A runner sets a treadmill's brake with a lever that turns 60 degrees on this base, in four positions held by a sprung 8 mm ball 28 mm from the pivot, in a 14.5 mm round boss on the lever. The base sits on a post's flat wall over an M6 rivet nut, whose head stands 0.6 mm proud, and two 12.5 mm holes in that wall lie at (-8, -25) and (14, 24) mm from it; the lever has a bearing bore that narrows from 14.8 mm at its lower end to 14.3 mm and ends just under 33 mm above the wall, and its 1.2 mm wire leaves 15.1 mm off centre and 13 mm above the wall into a 4 mm sheath that enters the post 31 mm along. A hard push puts 150 N on the lever 104 mm out, and 2,000 bases a year are wanted.

The lever rubs on this part at its pivot and under its ball, so I mould it in acetal, which slides well without grease. It is a disc 78 mm across and 8 mm high, hollow below with a 4 mm top, and a 14 mm journal rises to 33 mm with the pivot screw inside.

Four conical seats of 100 degrees lie 20 degrees apart under the ball's path. Two curved walls, 3 mm thick and 5 mm high, stop the lever at its ends. The hard push is 150 x 0.104 = 15.6 Nm, or 557 N on a wall; spread over its foot of 36 mm², that is 15 MPa in shear.

One screw can't stop the base from turning, so two hollow 12 mm pegs reach 3 mm into the post's holes. They are 54 mm apart and take about 290 N each.

A small hood holds the end of the sheath and dips it toward the post. The wire's 1.6 mm hole is drilled afterwards in a jig.

CAD program (FreeCAD, mm):

```python
"""Lever base. ."""

import math
import FreeCAD as App
import Part
from FreeCAD import Vector

RIVET_HEAD = 0.6
LEVELS = 4
LEVER_SWING = 60
BASE_D = 78
BASE_H = 8
BASE_T = 4
JOURNAL_D = 14
JOURNAL_H = 33
BASE_PEGS, PEG_D, PEG_BORE = [(-8, -25), (14, 24)], 12, 8
DRUM_R = 14.5
WIRE_D = 1.2
SHEATH_D = 4
WIRE_Y = -DRUM_R - WIRE_D / 2
SHEATH_X, SHEATH_Z, SHEATH_DIP, SHEATH_IN = 13, 9.5, 15, 31  # the sheath's end on the base, its slope there, and where it enters the post
DETENT_R, BALL_D, BALL_BOSS, BALL_DROP, SEAT_ANGLE = 28, 8, 14.5, 1.2, 100
BALL_Z = BASE_H + BALL_D / 2 - BALL_DROP
ORIGIN, X, Y, Z = Vector(0, 0, 0), Vector(1, 0, 0), Vector(0, 1, 0), Vector(0, 0, 1)


def polar(radius, angle):
    a = math.radians(angle)
    return radius * math.cos(a), radius * math.sin(a)


def turned(profile, angle=360):
    """A profile of (radius, z), revolved about Z."""
    points = [Vector(r, 0, z) for r, z in profile]
    return Part.Face(Part.makePolygon(points + points[:1])).revolve(ORIGIN, Z, angle)


def boss(diameter, height, origin):
    """A drafted post that hangs down from origin; diameter at its tip."""
    return Part.makeCone(diameter / 2 + 0.0125 * height, diameter / 2, height, Vector(*origin), -Z)


DETENTS = [180 - LEVER_SWING * i / (LEVELS - 1) for i in range(LEVELS)]


def stop(start, sweep, width, height, taper):
    """A drafted, round-ended rib along the detents' circle, on top of the base."""
    foot = width / 2
    top = foot - height * math.tan(math.radians(taper))
    rib = turned([(DETENT_R - foot, 0), (DETENT_R + foot, 0), (DETENT_R + top, height), (DETENT_R - top, height)], sweep)
    tip = Part.makeCone(foot, top, height, Vector(DETENT_R, 0, 0), Z, 180)
    return (
        rib.fuse(tip.rotated(ORIGIN, Z, sweep))
        .fuse(tip.mirror(ORIGIN, Y))
        .removeSplitter()
        .rotated(ORIGIN, Z, start)
        .translated(Vector(0, 0, BASE_H))
    )


def sheath_hood(wall=0):
    """The room in which the cable's sheath ends and dips toward the post, or the hood over it."""
    length = SHEATH_IN - SHEATH_X - 1 + wall
    width = SHEATH_D + 0.6 + 2 * wall
    height = 8 + wall
    draft = height * math.tan(math.radians(1))
    above = Part.makeBox(80, 80, 40, Vector(-40, -40, wall))
    above.Placement = App.Placement(Vector(SHEATH_X + 1.5, 0, SHEATH_Z + 2.5), App.Rotation(Y, 25))
    # a wedge narrows along its Y, which is turned up to Z
    hood = Part.makeWedge(
        -length / 2, 0, -width / 2, -width / 2 + draft, -length / 2 + draft,
        length / 2, height, width / 2, width / 2 - draft, length / 2 - draft,
    )
    hood.Placement = App.Placement(
        Vector(SHEATH_X - wall + length / 2, WIRE_Y, BASE_H - BASE_T), App.Rotation(X, 90)
    )
    return hood.cut(above)


def wire_hole():
    """For the wire."""
    dip = math.radians(SHEATH_DIP)
    axis = Vector(-math.cos(dip), 0, math.sin(dip))
    return Part.makeCylinder(1.6 / 2, 3, Vector(SHEATH_X, WIRE_Y, SHEATH_Z) - axis * 0.5, axis)


def base_moulding():
    seat = math.radians(SEAT_ANGLE / 2)
    mouth = (BALL_D / 2 / math.sin(seat) - BALL_Z + BASE_H) * math.tan(seat)
    r, roof, past = BASE_D / 2, BASE_H - BASE_T, 2 * math.degrees(math.asin((BALL_BOSS / 2 + 1.61) / 2 / DETENT_R))
    base = turned([(3.2, roof), (3.3, RIVET_HEAD), (5.3, RIVET_HEAD), (5.3, 0), (7, 0), (7.1, roof), (r - 2.6, roof), (r - 2.4, 0), (r, 0), (r - 0.2, BASE_H),
                   (JOURNAL_D / 2 + 0.23, BASE_H), (JOURNAL_D / 2, JOURNAL_H), (3.45, JOURNAL_H)])
    for x, y in BASE_PEGS:
        bore = Part.makeCone(PEG_BORE / 2, PEG_BORE / 2 + 0.1, roof + 3, Vector(x, y, roof), -Z)
        base = base.fuse(boss(PEG_D, roof + 3, (x, y, roof))).removeSplitter().cut(bore)
    for start in (DETENTS[0] + past, DETENTS[-1] - past - 20):  # the stops
        base = base.fuse(stop(start, 20, 3, 5, 0.7))
    for a in DETENTS:  # the seats of the ball
        cone = Part.makeCone(mouth - 1.6 * math.tan(seat), mouth, 1.6, Vector(*polar(DETENT_R, a), BASE_H - 1.6))
        base = base.cut(cone)
    return base.fuse(sheath_hood(2)).removeSplitter().cut(sheath_hood())


result = base_moulding().cut(wire_hole()).removeSplitter()
Part.show(result)
```
